- Sliding rod that sets a leg exerciser's foot support to the length of the patient's calf, one on each side.
- Datum: the knee axis. The rod's ankle axis moves from 312 to 512 mm from it.
- Guide: a plastic liner with a bore of 15.25, from 232 to 303.
- Nothing may come nearer the knee than 43.
- An M6 clamp stud presses on the rod from above at 281.
- An M4 stop screw from below at 250 reaches to 5.5 mm from the rod's axis; it must end the travel at both limits.
- Ankle pivot: steel boss with a 7.9 mm spigot across the rod.
- Load: 110 N downward at the ankle.
- Slid by hand, wiped with disinfectant.
- 3,000 a year.

The rod slides in plastic and stays in view, so I saw it from polished 304 tube, 15 mm outside, and mill the rest.

It reaches 268 mm from the ankle axis toward the knee. Pushed in, its end is at 44, just clear of the limit; pulled out, 59 mm remain in the liner.

A flat 1.2 mm deep and 210 mm long lies under the clamp stud over the whole travel, so the stud's marks can't raise burrs that score the liner. Underneath, a keyway 5 mm wide and 204.1 mm long gives the M4 screw its 200 mm of travel. It is 2.6 mm deep for a screw that enters 2.

Those cuts need a 4 mm wall. Fully out, the moment at the guide is 110 x 210 = 23 N m. The cut section has a modulus of about 216 mm³, so 107 MPa, roughly half of yield. An 8 mm cross hole takes the boss's spigot.

CAD program (build123d, mm):

```python
"""Slide rod. From the ankle toward the knee; the knob's stud bears on the flat, and the stop screw runs in the keyway underneath."""

from build123d import *

CALF_END, KNOB_FROM_END = 302, 21
SLIDE_D = 15
ROD_WALL = 4
ANKLE_AT = 412
CALF_SLIDE = (-100, 100)
ROD_TAIL, ROD_L, ROD_FLAT = 12, 268, 1.2
STOP_FROM_END = 52
KEYWAY_W = 5
KEYWAY_DEEP = 2.6
ANKLE_SPIGOT_D = 8
KNOB_ON_ROD = ANKLE_AT - CALF_END + KNOB_FROM_END
FLAT_ENDS = (KNOB_ON_ROD - CALF_SLIDE[1] - 5, KNOB_ON_ROD - CALF_SLIDE[0] + 5)
KEYWAY_X, KEYWAY_L = ANKLE_AT - CALF_END + STOP_FROM_END - sum(CALF_SLIDE) / 2, CALF_SLIDE[1] - CALF_SLIDE[0] + 4.1


def tube(d, wall, x0, x1):
    with BuildPart() as length:
        with BuildSketch(Plane.YZ.offset(x0)):
            Circle(d / 2)
            Circle(d / 2 - wall, mode=Mode.SUBTRACT)
        extrude(amount=x1 - x0)
    return length.part


with BuildPart() as rod:
    add(tube(SLIDE_D, ROD_WALL, -ROD_TAIL, ROD_L))
    with Locations((FLAT_ENDS[0], 0, SLIDE_D / 2 - ROD_FLAT)):
        Box(FLAT_ENDS[1] - FLAT_ENDS[0], SLIDE_D, 5, align=(Align.MIN, Align.CENTER, Align.MIN), mode=Mode.SUBTRACT)
    with BuildSketch(Plane.XY.offset(-SLIDE_D / 2)):
        with Locations((KEYWAY_X, 0)):
            SlotOverall(KEYWAY_L, KEYWAY_W)
    extrude(amount=KEYWAY_DEEP, mode=Mode.SUBTRACT)
    Cylinder(ANKLE_SPIGOT_D / 2, SLIDE_D + 2, rotation=(90, 0, 0), mode=Mode.SUBTRACT)

result = rod.part
```
